- Rotating shaft of a direct-drive camera joint; two a camera, 100 a year.
- Datum: the inner face of its output end, inward positive. The fixed housing begins at +1 mm, with a 22 mm bore.
- Two bearings, 15 mm bore and 5 mm wide, begin at +2 and +18.5 mm. Their inner rings are 17.9 mm outside, and a magnet sleeve fills the gap between.
- A ring nut M14 x 0.5, 4 mm thick, clamps the stack from +23.5 mm.
- A slip ring capsule, 8.44 mm across, sits inside; its wires leave by the output end.
- The driven piece has a 30.2 mm round seat, at least 2 mm deep, and four 2.9 mm holes for M2.5 screws on an 11.5 mm radius. Its wall there is 4 mm, and the screws are 8 mm long.
- Load 18 N, torque 0.15 N m. No play allowed.

Smooth pictures need both bearings and the output on one axis, so all these faces are turned on one piece of 6061-T6 bar. The loads are small; fit decides the sizes.

- The journal is 15.01 mm, a 0.01 mm press in the bearings, so the inner rings cannot creep.
- A 17.5 mm shoulder, 2 mm long, stops the first bearing. It is smaller than the 17.9 mm inner ring and so touches nothing that stands still.
- Past 22 mm the shaft steps down to the M14 x 0.5 thread, so the nut clamps the rings and not a shoulder.
- The bore is 8.5 mm right through, for capsule and wires.
- The output flange is 30 mm across and 4 mm thick. Its rim centres the driven piece, and its four M2.5 threads run through it, for 4 mm of engagement.

The part in build123d (millimetres):

```python
"""Joint shaft."""

import math
from build123d import *

CUT = Mode.SUBTRACT
PITCH = {2: 0.4, 2.5: 0.45, 3: 0.5, 4: 0.7, 5: 0.8, 10: 1.5}  # metric coarse
OUTPUT_R = 11.5
SEAT_PRESS = 0.01  # K7 seats and k5 journals
JOINT_JOURNAL = 7.5 + SEAT_PRESS / 2
JOINT_THREAD = 14
JOINT_NUT_Z = 23.5
JOINT_SHAFT = [(4.25, -4, 0.3), (15, -4, 0.3), (15, 0, 0.3), (8.75, 0), (8.75, 2), (JOINT_JOURNAL, 2), (JOINT_JOURNAL, JOINT_NUT_Z - 1.5, 0.2), (JOINT_THREAD / 2, JOINT_NUT_Z - 1.5),
               (JOINT_THREAD / 2, 27.5, 0.4), (4.25, 27.5, 0.3)]


def sin(angle):
    return math.sin(math.radians(angle))


def cos(angle):
    return math.cos(math.radians(angle))


def tan(angle):
    return math.tan(math.radians(angle))


def ring_of(radius, count, start=0):
    return [(radius * cos(start + 360 * k / count), radius * sin(start + 360 * k / count)) for k in range(count)]


def outline(points, plane=Plane.XY):
    """A sketch through points; a third number rounds that corner, as far as its two sides have room."""
    corners = [Vector(p[:2]) for p in points]
    ways = [(b - a).normalized() for a, b in zip(corners, corners[1:] + corners[:1])]
    turns = [ways[k - 1].get_angle(way) for k, way in enumerate(ways)]
    wanted = [p[2] * tan(turn / 2) if len(p) == 3 else 0 for p, turn in zip(points, turns)]
    room = [min(1, ((corners[k] - corners[k - 1]).length - 0.02) / max(wanted[k] + wanted[k - 1], 1e-6)) for k in range(len(points))]
    edges, ends = [], []
    for k, corner in enumerate(corners):
        cut = wanted[k] * min(room[k], room[(k + 1) % len(points)])
        ends.append((corner - ways[k - 1] * cut, corner + ways[k] * cut))
        if cut > 1e-3:
            edges.append(Edge.make_tangent_arc(ends[k][0], ways[k - 1], ends[k][1]))
    edges += [Edge.make_line(ends[k - 1][1], ends[k][0]) for k in range(len(points))]
    return plane * Face(Wire(edges))


def chamfered(section):
    """The corners of a turned section, with its chamfers worked in."""
    points = []
    for before, here, after in zip(section[-1:] + section, section, section[1:] + section[:1]):
        for other in (before, after)[:len(here) - 1]:
            step = here[2] / math.dist(here[:2], other[:2]) if len(here) == 3 else 0
            points.append((here[0] + (other[0] - here[0]) * step, here[1] + (other[1] - here[1]) * step))
    return points


def turned(section, mode=Mode.ADD):
    revolve(outline(chamfered(section), Plane.XZ), Axis.Z, mode=mode)


def drilled(holes):
    """Holes as (diameter, mouth, way, depth, kind); under a "blind tap" the tap drill goes three pitches deeper."""
    cutters = []
    for d, mouth, way, depth, *kind in holes:
        cutters.append(Solid.make_cylinder(d / 2, depth, Plane(mouth, z_dir=way)))
        if kind == ["blind tap"]:
            cutters.append(Solid.make_cylinder((d - PITCH[d]) / 2, depth + 3 * PITCH[d], Plane(mouth, z_dir=way)))
    if cutters:
        add(cutters, mode=CUT)


OUTPUT_BOLTS = ring_of(OUTPUT_R, 4, 45)
SHAFT_HOLES = [(2.5, (x, y, -4), (0, 0, 1), 4, "tap") for x, y in OUTPUT_BOLTS]
section = JOINT_SHAFT
holes = SHAFT_HOLES

with BuildPart() as part:
    turned(section)
    drilled(holes)

result = part.part
```
